- This is the end bone of a prosthetic little finger, inside a silicone glove.
- Datum: middle joint axis; x outward, y toward the thumb, z toward the palm.
- It is carried by a metal tang, 5 mm wide (y = -1.4 to 3.6) and 6 mm deep (z = ±3), that reaches from x = 8.1 to 18. The tang has a hole for a 2 x 10 mm dowel at x = 13, along y.
- It carries a soft fingertip pad centred at x = 30.8, y = 1, z = 2.1, with its axis tilted 10 degrees to the palm. The pad's bore is 7.8 mm, widening to 9 mm from 1.8 mm behind the centre. Its skirt ends 8 mm behind the centre and is 12 mm across there.
- Up to 32 N presses on the pad from the palm side.
- Behind the pad, at the bend, the glove leaves 13.6 mm across and 12.8 mm in depth, centred on y = 1.
- Yearly need: 150.

The load is 32 N at 22.7 mm from the tang's mouth, or 0.73 N m. A sintered PA12 sleeve round the metal tang can carry that, and it needs no mould.

The pocket is 5.2 x 6.2 mm, which leaves 0.1 mm a side for adhesive, and 0.4 mm longer than the tang. About 2.9 mm of nylon stays above and below it, and more at the sides. A 1.95 mm cross hole at x = 13 grips the dowel, so the joint doesn't hang on the bond alone. Sintering holds only about 0.2 mm on such sizes, and a hole printed at 1.95 mm could come out too wide to grip. So the hole is printed at 1.6 mm and drilled to 1.95 mm afterwards; the program shows it as drilled, and DOWEL_NYLON is set to 1.6 for the print file. The pocket is filed out where the tang binds.

The body is about 12 mm square with 4.8 mm corners, to lie smoothly in the glove. It tapers to 11.6 mm where the pad's 12 mm skirt begins, which leaves a step of only 0.2 mm.

The end is a round peg of 8 mm with a 9.2 mm bead, each 0.2 mm over the pad's bore. The pad stretches on and stays behind the bead. The 10 degree bend is printed in, which gives a natural fingertip without another joint.

The part in CadQuery (millimetres):

```python
"""Little outer segment."""

import math

import cadquery as cq

FINGER_SHIFT = 1  # the finger's middle lies this far from y = 0, toward the thumb
SEGMENTS = {"long": (36, 23, 14, 13), "short": (29, 19, 10, 12)}
DOWEL_NYLON = 1.95
TONGUE_Y = (-1.4, 3.6)
CRANK_R = 5.1
TANG_X, TANG_HALF, TANG_DOWEL, TANG_GLUE = (CRANK_R + 3, 18), 3, (13, 10), 0.1  # the metal tang's span in x and half its depth; its dowel's place and length; the adhesive's gap
PAD_SKIRT = 8
PEG_R = 4
PEG_BEAD = 0.6


def flexed(angle):
    return cq.Location((0, 0, 0), (0, 1, 0), -angle)


def block(x, y, z):
    """A box from its three spans."""
    return cq.Workplane("XY").box(x[1] - x[0], y[1] - y[0], z[1] - z[0]).translate((sum(x) / 2, sum(y) / 2, sum(z) / 2))


def section(place, wide, deep):
    """A rounded rectangle across the digit."""
    plane = cq.Plane(place * cq.Plane.named("YZ").location)
    outline = cq.Workplane(plane).rect(wide, deep).val()
    return outline.fillet2D(4.8, outline.Vertices())


def peg():
    """The beaded end of a digit, about Z with the pad's centre at z = 0."""
    bead = PEG_R + PEG_BEAD
    return (
        cq.Workplane("XZ")
        .moveTo(0, -PAD_SKIRT - 1)
        .lineTo(PEG_R, -PAD_SKIRT - 1)
        .lineTo(PEG_R, -3)
        .lineTo(bead, -1.8)
        .lineTo(bead, 0)
        .threePointArc((bead * math.sqrt(0.5), bead * math.sqrt(0.5)), (0, bead))
        .close()
        .revolve(360, (0, 0, 0), (0, 1, 0))
    )


size = "short"

_, outer, bend, tip = SEGMENTS[size]
pad = cq.Location((outer, FINGER_SHIFT, 0)) * flexed(bend) * cq.Location((tip, 0, 0))
half = TANG_HALF + TANG_GLUE

body = cq.Solid.makeLoft(
    [
        section(cq.Location((TANG_X[0], FINGER_SHIFT, 0)), 12, 12),
        section(cq.Location((outer - 4, FINGER_SHIFT, 0)), 12.4, 12),
        section(pad * cq.Location((-PAD_SKIRT, 0, 0)), 11.6, 11.6),
    ]
)
pad_peg = peg().val().moved(pad * cq.Location((0, 0, 0), (0, 1, 0), 90))
dowel = cq.Workplane("XZ").center(TANG_DOWEL[0], 0).circle(DOWEL_NYLON / 2).extrude(10, both=True)

result = (
    cq.Workplane(obj=body)
    .union(cq.Workplane(obj=pad_peg))
    .cut(block((0, TANG_X[1] + 0.4), (TONGUE_Y[0] - TANG_GLUE, TONGUE_Y[1] + TANG_GLUE), (-half, half)))
    .cut(dowel)
)
```
